A carriage joins two crossed slides in a positioning support. Datum: pivot axis at mid-travel, and the lower rails' top plane; y follows the screw away from its motor, in mm.

- Below: two outer rails along y, 30 × 5.6 × 6, backs at x ±13.5, M2 at x ±11, y −5 and 10. One is pressed sideways for preload. Between them stand two fixed inner rails, backs at x ±1.5, tops at z 0, with a rib up to z −4 between their backs.
- Above: two inner rails along x, seat z 15.5, backs at y ±1.5, M2 at x ±7.5, y ±4.
- Ball nut, body 11 × 11, entering at y 17.5 on x 2, z 8; M3 at ±8.5.
- Stroke ±6.5, ended by pins with faces 12 either side of y 2.5, tops at z −0.2. A fixed 14 mm nose round the screw ends at y −13.5.
- Cross stroke ±8.5, ended by faces at x ±11 reaching down to z 17.8.
- Screwdriver access from below at x ±7.5, y −11.
- Flag: M2 at x 15.5, y ±3.5, z 12.

Loads: 565 N along y, or along x at the cross stops; 345 N down. 1,200 a year, one in four for an undriven support: no nut, nose, flag or pins, and ±8.5 along y.

Height is scarce, so the nut goes straight into the block. Its 11.4 mm bore lets it centre on the screw before it is tightened, and leaves 1.3 mm below the block's top at z 15. The block is milled from 6061 and anodised.

Between the lower rails hangs a keel 2 mm wide and 11 mm long: 12 − 5.5 gives the 6.5 mm stroke. On top, a 5 mm lug gives 11 − 2.5 = 8.5 mm across.

A notch 22 mm wide and 6 mm deep receives the fixed nose, with 0.5 mm left at the stop. The same notch opens the way for the screwdriver, but only until the lower rails are fitted: the outer ones reach in to x ±7.9. The cross slide's preload is therefore set first.

The upper rails bear on a central rib. Below, skirts back the outer rails. One skirt stands 0.3 mm clear of its rail and carries three M2 preload screws; the other locates its rail directly. The skirts end 0.5 mm short of the rails' full height.

The model, in CadQuery:

```python
"""Middle block. The carriage: lower rails under it, cross rails on it, the ball nut in it. Its zero is on the lower rails' seat."""

from math import radians, tan
import cadquery as cq

PITCH = {2: 0.4, 2.5: 0.45, 3: 0.5, 4: 0.7}
LEAD_IN = 0.3
RAIL_L, RAIL_W, RAIL_H, PAIR_W = 30, 5.6, 6, 12
RAIL_PITCH = 15
RAIL_HOLE_IN = 2.5
RIB, RIB_L, RIB_H = 1.5, 22, 2
PAD = RIB + RAIL_W
CHANNEL = RIB + PAIR_W
INNER_HOLE, OUTER_HOLE = RIB + RAIL_HOLE_IN, CHANNEL - RAIL_HOLE_IN
RELIEF, RELIEF_W = 0.5, 7.5
SKIRT_H, SKIRT = RAIL_H - RELIEF, 17
PRELOAD_AT = (-RAIL_PITCH / 2, 0, RAIL_PITCH / 2)
ADJUST = 0.3  # gap behind the rail that the preload screws press
KEEL_W, KEEL_H = 2, 3.7  # what hangs between the lower slide's inner rails and meets its stop pins
LOWER_Z, LOWER_Y, UPPER_Z = 9, 2.5, 30.5
MIDDLE_Z = LOWER_Z + RAIL_H
MIDDLE_H = UPPER_Z - RELIEF - MIDDLE_Z
MIDDLE_OUT = 15.5
MIDDLE_NEAR, MIDDLE_FAR = LOWER_Y - RAIL_L / 2, LOWER_Y + RAIL_L / 2
NOTCH_W, NOTCH_DEPTH, NOTCH_R = 22, 6, 2.6
KEEL_L = 11
LUG_L, LUG_H = 5, 5.8
SCREW_CLEAR = 7
AXIS_X, AXIS_Z = 2, 23
NUT_D = 11
NUT_L = 11
NUT_PITCH = 17
NUT_BORE_D, NUT_BORE_DEPTH = NUT_D + 0.4, NUT_L + 0.5  # the nut centres itself on the screw before it is screwed tight
FLAG_PITCH = 7
FLAG_SCREW_Z = 27


def block(x0, x1, y0, y1, z0, z1):
    return cq.Workplane(origin=(x0, y0, z0)).box(x1 - x0, y1 - y0, z1 - z0, centered=False)


def turned(*profile):
    """A cutter about the z axis, from (radius, z) points."""
    return cq.Workplane("XZ").polyline(profile).close().revolve(360, (0, 0), (0, 1)).val()


def drill_depth(size, thread):
    return thread + 2 * PITCH[size]


def blind_thread(points, size, thread):
    """Blind threaded holes with their drill points, down from each of the points."""
    r, depth = (size - PITCH[size]) / 2, drill_depth(size, thread)
    cutter = turned(
        (0, 0),
        (size / 2, 0),
        (size / 2, -thread),
        (r, -thread),
        (r, -depth),
        (0, -depth - r * tan(radians(20))),
    )
    return points.eachpoint(lambda loc: cutter.moved(loc), True)


RAIL_THREAD = 4.6
NUT_THREAD = 5.3
FLAG_THREAD = 4.8

axis, seat = AXIS_Z - MIDDLE_Z, MIDDLE_H + RELIEF

middle = (
    block(-SKIRT, MIDDLE_OUT, MIDDLE_NEAR, MIDDLE_FAR, -SKIRT_H, MIDDLE_H)
    .union(block(-SKIRT, MIDDLE_OUT, -PAD, PAD, MIDDLE_H, seat))
    .union(block(-RIB_L / 2, RIB_L / 2, -RIB, RIB, seat, seat + RIB_H))
    .union(block(-LUG_L / 2, LUG_L / 2, -RIB, RIB, seat, seat + LUG_H))  # meets the cross slide's stops
    .cut(block(-CHANNEL - ADJUST, CHANNEL, MIDDLE_NEAR, MIDDLE_FAR, -SKIRT_H, 0))
    .cut(block(-RELIEF_W, RELIEF_W, MIDDLE_NEAR, MIDDLE_FAR, 0, RELIEF))
    .union(block(-KEEL_W / 2, KEEL_W / 2, LOWER_Y - KEEL_L / 2, LOWER_Y + KEEL_L / 2, -KEEL_H, RELIEF))
)

# room for the bracket's nose, and the way for both screws of the cross slide's adjusting rail
notch = (
    cq.Workplane(origin=(0, MIDDLE_NEAR, 0))
    .rect(NOTCH_W, 2 * NOTCH_DEPTH)
    .extrude(seat)
    .edges("|Z")
    .fillet(NOTCH_R)
)
middle = middle.cut(notch)

nut_face = cq.Workplane("ZX", origin=(AXIS_X, MIDDLE_FAR, axis))
nut_bore = turned(
    (0, 0),
    (NUT_BORE_D / 2 + LEAD_IN, 0),
    (NUT_BORE_D / 2, -LEAD_IN),
    (NUT_BORE_D / 2, -NUT_BORE_DEPTH),
    (SCREW_CLEAR / 2, -NUT_BORE_DEPTH),
    (SCREW_CLEAR / 2, -RAIL_L),
    (0, -RAIL_L),
)
middle = middle.cut(nut_face.eachpoint(lambda loc: nut_bore.moved(loc), True))
middle = middle.cut(blind_thread(nut_face.rarray(1, NUT_PITCH, 1, 2), 3, NUT_THREAD))

upper_holes = cq.Workplane(origin=(0, 0, seat)).rarray(RAIL_PITCH, 2 * INNER_HOLE, 2, 2)
middle = middle.cut(blind_thread(upper_holes, 2, RAIL_THREAD))

lower_holes = cq.Workplane("YX", origin=(0, LOWER_Y, 0)).rarray(RAIL_PITCH, 2 * OUTER_HOLE, 2, 2)
middle = middle.cut(blind_thread(lower_holes, 2, RAIL_THREAD))

preload_holes = (
    cq.Workplane("YZ", origin=(-SKIRT, LOWER_Y, -RAIL_H / 2))
    .pushPoints([(y, 0) for y in PRELOAD_AT])
    .circle(2 / 2)
    .extrude(SKIRT - CHANNEL)
)
middle = middle.cut(preload_holes)

flag_holes = cq.Workplane("YZ", origin=(MIDDLE_OUT, 0, FLAG_SCREW_Z - MIDDLE_Z)).rarray(FLAG_PITCH, 1, 2, 1)
middle = middle.cut(blind_thread(flag_holes, 2, FLAG_THREAD))

result = middle
```
